Job: hold the stator, rear bearing and brake of a small robot joint in line with its reducer. Distances run rearward from the reducer's back face.

- Reducer: Ø70 spigot, 3 long; six M3 threads on Ø82.5, the first at the joint's index
- Stator: Ø70, from 25.5 to 43.5, bonded in. Its windings, Ø66, stand out 5 at each end.
- Bearing: 35 × 47 × 7, from 51.5 to 58.5; the outer ring is bonded and must come out again
- Brake: Ø72, seated at 61.5, with a Ø44 spigot 2 long and three M3 × 25 screws on Ø60, the first at 60° from the joint's index, which reach 10 past its seat
- The motor's leads leave rearward at 30° from the joint's index.

The whole drive is pushed through a Ø90 hole. Torque is 2.6 N m at peak, and the stator's heat has to get out. Three joints per robot make 450 a year.

Stator, bearing and reducer share one axis, so all three seats should come from one clamping. I turn the case from 6061 hollow bar, which also carries the stator's heat forward to the reducer.

One bore, 70.05, takes both the reducer's spigot and the stator. It narrows to 68 at 43.5, and that 1 mm step stops the stator while the windings still clear it.

The bearing's seat is 47.03: a sliding fit, since the ring is bonded and has to come off again. A lip behind it, bored 44.04, centres the brake. The end wall is 10 thick, which gives the brake's M3 screws their full 10 mm of thread.

The body is Ø75, with about 2.5 mm of wall, ample for 2.6 N m. The flange is Ø89 and passes the 90 mm hole. An 8 mm notch at 30° lets the leads out.

The model, in build123d:

```python
"""Wrist motor case. The reducer's back face lies at z = -44, rearward is -z, and the joint's index is +x."""

from functools import cache
from math import cos, radians, sin, tan
from types import SimpleNamespace as Sizes
from build123d import *

SEAM = 1.5
PILOT = 3
FIT = 0.04
OUT_Z = SEAM + PILOT
LARGE = Sizes(name="Base", flange=221, flange_t=18, pcd=205, m=8, body=186, depth=45, rise=38, out=150, out_pcd=122, out_m=10,
              hub=104, hub_t=6, hub_pcd=96, hub_m=4, bore=40, tube=(37, 32), tube_flange=66, tube_pcd=56, stator=115, stack=50, winding=6.5, gap=87, rotor=72, rim=2.8, poles=28,
              case=122, case_flange=139, case_pcd=131, case_m=4, bearing=(50, 65, 7), tail=48, flats=45, brake=118, brake_l=36, brake_pcd=104, brake_m=5,
              ring=70, ring_seat=44, tube_bearing=(35, 44, 5))
MEDIUM = Sizes(**{**vars(LARGE), **dict(name="Elbow", flange=170, flange_t=14, pcd=158, m=6, body=140, depth=40, rise=30, out=118, out_pcd=96, out_m=8, stack=25)})
SMALL = Sizes(name="Wrist", flange=110, flange_t=9, pcd=102, m=4, body=90, depth=27.5, rise=21, out=76, out_pcd=62, out_m=4,
              hub=66, hub_t=4, hub_pcd=58, hub_m=3, bore=28, tube=(26.5, 22), tube_flange=52, tube_pcd=43, stator=70, stack=18, winding=5, gap=51, rotor=40, rim=2, poles=20,
              case=75, case_flange=89, case_pcd=82.5, case_m=3, bearing=(35, 47, 7), tail=34, flats=32, brake=72, brake_l=18, brake_pcd=60, brake_m=3,
              ring=48, ring_seat=31.5, tube_bearing=(25, 32, 4))
BEARING_PLAY = 0.03
SPIGOT, INPUT_T, CASE_FLANGE_T, CASE_END_T, RING_T, READER_T, READER_GAP = 3, 8, 5, 10, 5, 3.4, 0.3
CAP_BEARING = 8
CAP_LIP = 5
LEAD_NOTCH, LEAD_ANGLE, EARTH_FLAT = 8, 30, (1, 11)  # the motor's lead leaves toward the rear, inside the housing's bore
for j in (LARGE, MEDIUM, SMALL):  # stations along the axis; the housing's seam is 0, the output looks to +z
    j.seat = OUT_Z - j.rise
    j.rear = j.seat - j.depth
    j.shaft = j.rear - SPIGOT - 0.5 - INPUT_T
    j.stack_top = j.shaft - j.hub_t - j.hub_m - 2 - j.winding
    j.stack_end = j.stack_top - j.stack
    j.wall = j.stack_end - j.winding - 3
    j.case_end = j.wall - CASE_END_T
    j.brake_end = j.case_end - j.brake_l
    j.shaft_end = j.brake_end - 2.5 - RING_T
    j.cap_seat = j.shaft_end - 2
    j.tube_shoulder = j.shaft_end - READER_T - 2 * READER_GAP
    j.tube_end = j.cap_seat - CAP_BEARING - j.tube_bearing[2]
    j.cap_end = j.tube_end - CAP_LIP
    j.cap, j.cap_pilot, j.lip = j.brake_pcd + 8, j.brake_pcd - 8, j.bearing[1] - 3
PITCH = {3: 0.5, 4: 0.7, 5: 0.8, 6: 1, 8: 1.25, 10: 1.5, 12: 1.75, 16: 2}
CLEAR = {3: 3.4, 4: 4.5, 5: 5.5, 6: 6.6, 8: 9, 10: 11, 12: 13.5, 16: 17.5}
TAP_DRILL = {3: 2.5, 4: 3.3, 5: 4.2, 6: 5, 8: 6.8, 10: 8.5, 12: 10.2, 16: 14}
POINT = 140  # drills' point angle
CUT = Mode.SUBTRACT
UP = (Align.CENTER, Align.CENTER, Align.MIN)


def circle_of(pcd, n, start=0):
    return [(pcd / 2 * cos(a), pcd / 2 * sin(a)) for a in (radians(start + 360 * k / n) for k in range(n))]


def flipped(places):
    """The same places, seen from below."""
    return [(u, -v) for u, v in places]


def top(z):
    return Plane.XY.offset(z)


def under(z):
    return Plane((0, 0, z), (1, 0, 0), (0, 0, -1))


def outline(points, radius=0):
    with BuildSketch() as sketch:
        Polygon(*points, align=None)
        if radius:
            fillet(sketch.vertices(), radius)
    return sketch.sketch


def slab(x, y, z, mode=Mode.ADD):
    with Locations((min(x), min(y), min(z))):
        Box(*(abs(b - a) for a, b in (x, y, z)), align=Align.MIN, mode=mode)


def rod(d, z0, z1, at=((0, 0),), plane=Plane.XY, mode=Mode.ADD):
    with Locations(*(plane.location * Pos(u, v, min(z0, z1)) for u, v in at)):
        Cylinder(d / 2, abs(z1 - z0), align=UP, mode=mode)


def turned(profile, plane=Plane.XY, mode=Mode.ADD):
    """Revolves (radius, z) points about the plane's normal."""
    revolve(plane.location * Plane.XZ.location * outline(profile), Axis(plane.origin, plane.z_dir), mode=mode)


def holes(d, depth, at, plane):
    rod(d, 1, -depth, at, plane, CUT)


def blind(d, depth, at, plane):
    """Drilled holes that end in the drill's point."""
    holes(d, depth, at, plane)
    point = d / 2 / tan(radians(POINT / 2))
    with Locations(*(plane.location * Pos(u, v, -depth - point) for u, v in at)):
        Cone(0, d / 2, point, align=UP, mode=CUT)


def tapped(m, depth, at, plane):
    holes(m, depth, at, plane)
    blind(TAP_DRILL[m], depth + 2.5 * PITCH[m], at, plane)


def from_profiles(outside, inside):
    turned(outside + inside[::-1])


def motor_case_profiles(j):
    bore, coil, seat = (j.stator + 0.05) / 2, j.stator / 2 - j.rim + 1, (j.bearing[1] + BEARING_PLAY) / 2
    ring, lip = j.wall - j.bearing[2] - 0.5, (j.lip + FIT) / 2
    return ([(j.case / 2 - 0.5, j.case_end), (j.case / 2, j.case_end + 0.5), (j.case / 2, j.rear - CASE_FLANGE_T), (j.case_flange / 2, j.rear - CASE_FLANGE_T), (j.case_flange / 2, j.rear - 0.5), (j.case_flange / 2 - 0.5, j.rear)],
            [(lip + 0.3, j.case_end), (lip, j.case_end + 0.3), (lip, ring), (seat, ring), (seat, j.wall - 0.5), (seat + 0.5, j.wall), (coil, j.wall), (coil, j.stack_end), (bore, j.stack_end), (bore, j.rear - 0.5), (bore + 0.5, j.rear)])


def notch_at(j, out=0):
    return circle_of(j.case - 5 + 2 * out, 1, LEAD_ANGLE)[0]


def earth_plane(j):
    """x points to the rear."""
    return Plane((0, j.case / 2 - EARTH_FLAT[0], j.case_end + CASE_END_T / 2), (0, 0, -1), (0, 1, 0))


def motor_case(j):
    with BuildPart() as case:
        from_profiles(*motor_case_profiles(j))
        holes(CLEAR[j.case_m], CASE_FLANGE_T, circle_of(j.case_pcd, 6), top(j.rear))
        holes(j.brake_m, CASE_END_T, flipped(circle_of(j.brake_pcd, 3, 60)), under(j.case_end))
        with BuildSketch(top(j.case_end)), Locations(notch_at(j, 3)):
            SlotCenterToCenter(6, LEAD_NOTCH, rotation=LEAD_ANGLE)
        extrude(amount=j.stack_end - 1 - j.case_end, mode=CUT)
        if j is not SMALL:  # a bare flat for the earth lug
            slab((-20, 20), (j.case / 2 - EARTH_FLAT[0], j.case), (j.case_end, j.case_end + EARTH_FLAT[1]), CUT)
            tapped(5, 9, [(0, 0)], earth_plane(j))
    return case.part


@cache
def make_wrist_motor_case():
    return motor_case(SMALL)


result = make_wrist_motor_case()
```
